A driverless panel carrier has an 8 mm steel floor plate between two side walls, whose inner faces are 685 mm apart, and this part stiffens the plate from wall to wall beside two lifting screws, which stand 67 mm in front of it and 215 mm either side of the middle, each pressing down with up to 5.1 kN. Openings leave only a 57 mm wide strip of plate under it; the plate has a slot of 40.3 × 7 mm centred 215 mm to each side, and a drive belt runs 59 mm above the plate. One 8 mm lead is clipped to it by an M4 screw, 120 mm from the middle and 13 mm above the plate; 100 are needed a year.

The part works as the web of a beam whose flange is the floor plate, so I weld a flat 6 mm strip on edge: no bends, one laser cut.

Taking the walls as supports and the screws' whole load on the rib, each screw gives 5.1 kN × 127.5 mm = 650 N m. With 57 mm of plate, a 40 mm high rib has a section modulus of about 3,500 mm³ at its top edge, so the stress is 186 MPa. S355 leaves a factor of 1.9. The height also stays 19 mm below the belt.

The moment falls toward the walls, so the ends step down to 28 mm. Two tabs, 40 mm long and 5 mm deep, drop into the plate's slots and place the rib for welding. The M4 hole for the clip is tapped directly in the 6 mm steel. The rib is powder coated with the chassis.

The part in CadQuery (millimetres):

```python
"""Cross rib."""

import cadquery as cq

SIDES = (1, -1)
CORNER_Y = 280
BASE_Z = 140
WALL_T = 2.5
WALL_R = 65
WALL_Y = CORNER_Y + WALL_R
TAB_L = 40
TAB_H = 5
RIB_T = 6
RIB_H = 40
RIB_END_H = 28
RIB_TAB_Y = 215
RIB_CLIP_Y = 120
RIB_CLIP_Z = 165
CLIP_SCREW = 8

RIB_CLIP_SCREW = (RIB_T / 2, RIB_CLIP_Y, RIB_CLIP_Z - 4 - CLIP_SCREW)


def make_cross_rib():
    """It stands on the floor plate from wall to wall: one beside the lifting screws, a like one farther back. The middle is y = 0, the plate's top z = 140."""
    end = WALL_Y - WALL_T
    half = [(end, BASE_Z), (end, BASE_Z + RIB_END_H), (end - 50, BASE_Z + RIB_END_H), (end - 100, BASE_Z + RIB_H)]
    return (
        cq.Workplane("YZ")
        .polyline(half + [(-y, z) for y, z in half[::-1]])
        .close()
        .moveTo(*RIB_CLIP_SCREW[1:])
        .circle(4 / 2)
        .extrude(RIB_T / 2, both=True)
        .pushPoints([(side * RIB_TAB_Y, BASE_Z - TAB_H / 2) for side in SIDES])
        .rect(TAB_L, TAB_H)
        .extrude(RIB_T / 2, both=True)
    )


result = make_cross_rib()
```
